- Case of a sliding socket box, hung from the neck of a carrier in an overhead busway rail.
- Datum, mm: neck's middle, rail underside, rail centre plane.
- Neck: 32 long, 5 either side of centre, down to −18, with 3.2 screw holes through it at (±12, −14.5).
- Contact block: 88.6 × 48.6, middle at −34, its front face 8 in front of centre. Screw holes at (±39.5, −14.5) and (±39.5, −53.5); its ends need support. Its wire forks reach 14.5 in front and need closing. A notch 34 wide, from its top down to −18.2, clears the neck and what is screwed to it.
- Face plate: 89.6 × 49.6, outer face 16.5 behind centre; 50 N pulls down there. Its tongue, 32.8 wide, fills the case's top wall behind the neck, up to 5.2 from centre.
- Soldered leads already join neck and block when the case goes on from the front.
- Room: below the rail's lips at −6, down to −84, and 37 either side of centre.
- Hall 35 °C; air inside about 90 °C, an estimate.
- Toolroom builds two-plate moulds without side cores. Yearly need: 20,000.

Air at an estimated 90 °C around live parts sets the material: flame-retardant PC, injection moulded. The case is a tray of 94 × 54 × 33 mm with 2 mm walls. It opens to the back with 1° of draft outside, so it needs no side cores.

The leads are soldered before the case goes on, so the neck cannot be threaded through a closed hole. A notch in the top wall, 33.2 mm wide at the rim and 21.5 mm deep, passes over it instead.

Two bosses take the neck screws. The pull acts 16.5 + 5 = 21.5 mm from their faces, and the top wall bears on the neck 6.5 mm above the screws: 50 × 21.5 / 6.5 / 2 = 83 N in each. Ribs 1.2 mm thick tie these bosses to the top wall.

Four corner bosses and four ledges, all 6.5 mm above the floor, carry the contact block. The floor itself meets the fork tips and shuts the wires in.

CAD program (CadQuery, mm):

```python
"""Box. The origin is its middle, 34 below the rail's underside; y runs to the back, z up."""

import cadquery as cq

DRAFT, CORE_DRAFT = 1, 0.6
CARRIER_Y = 5
NECK_L = 32
NECK_SCREW = (12, -14.5)
BOSS_D = 6.2
PILOT = 2.4
BOX_L = 94
BOX_W = 33
BOX_H = 54
BOX_R = 4
BOX_EDGE = 3
BOX_WALL = 2
BOX_GAP = 7
FACE_SCREW = (39.5, 19.5)
FACE_PLAY = 0.2
BOX_RIB = 1.2
LEDGE_X = 38
LEDGE_Z = (-10, 4)
BOX_Z = -BOX_GAP - BOX_H / 2
FACE_Y = BOX_W / 2 - BOX_WALL
CORNERS = [(x * FACE_SCREW[0], z * FACE_SCREW[1]) for z in (1, -1) for x in (-1, 1)]
WELL_FLOOR = -6
BLOCK_T = 2


def frontward(y):
    """Workplane at y that looks to the front."""
    return cq.Workplane("XZ", origin=(0, y, 0))


def backward(y):
    """Workplane at y that looks to the back."""
    return cq.Workplane(cq.Plane(origin=(0, y, 0), xDir=(-1, 0, 0), normal=(0, 1, 0)))


def pair(x, z):
    return [(-x, z), (x, z)]


def bores(y, places, diameter, depth):
    """Cored holes that run from y toward the front."""
    return frontward(y).pushPoints(places).circle(diameter / 2).extrude(depth, taper=CORE_DRAFT)


def box_body(inset):
    outline = (
        cq.Sketch()
        .rect(BOX_L - 2 * inset, BOX_H - 2 * inset)
        .vertices()
        .fillet(BOX_R - inset)
        .reset()
    )
    return (
        frontward(BOX_W / 2)
        .placeSketch(outline)
        .extrude(BOX_W - inset, taper=DRAFT)
        .faces("<Y")
        .edges()
        .fillet(BOX_EDGE - inset)
    )


def neck_notch():
    return (
        frontward(BOX_W / 2)
        .center(0, BOX_H / 2)
        .rect(NECK_L + 6 * FACE_PLAY, 3 * BOX_WALL)
        .extrude(BOX_W / 2 + CARRIER_Y, taper=DRAFT)
    )


floor, block, necks = -FACE_Y, WELL_FLOOR - BLOCK_T, pair(NECK_SCREW[0], NECK_SCREW[1] - BOX_Z)
box = box_body(0).cut(box_body(BOX_WALL))

# ribs that tie the neck's bosses to the top wall
ribs = (
    backward(floor - BOX_WALL / 4)
    .pushPoints(necks)
    .rect(BOX_RIB, BOX_H / 2 - necks[0][1] - 0.75 * BOX_WALL, centered=(True, False))
    .extrude(-CARRIER_Y - floor, taper=CORE_DRAFT)
)
box = box.union(ribs)

# ledges under the block's ends
end = BOX_L / 2 - 0.75 * BOX_WALL
ledges = (
    backward(floor - BOX_WALL / 4)
    .pushPoints([place for z in LEDGE_Z for place in pair((LEDGE_X + end) / 2, z)])
    .rect(end - LEDGE_X, BOX_RIB)
    .extrude(block - floor + BOX_WALL / 4, taper=CORE_DRAFT)
)
box = box.union(ledges)

for places, top in ((necks, -CARRIER_Y), (CORNERS, block)):
    bosses = backward(floor).pushPoints(places).circle(BOSS_D / 2).extrude(top - floor, taper=CORE_DRAFT)
    box = box.union(bosses).cut(bores(top, places, PILOT, top - floor + BOX_WALL / 4))

result = box.cut(neck_notch())
```
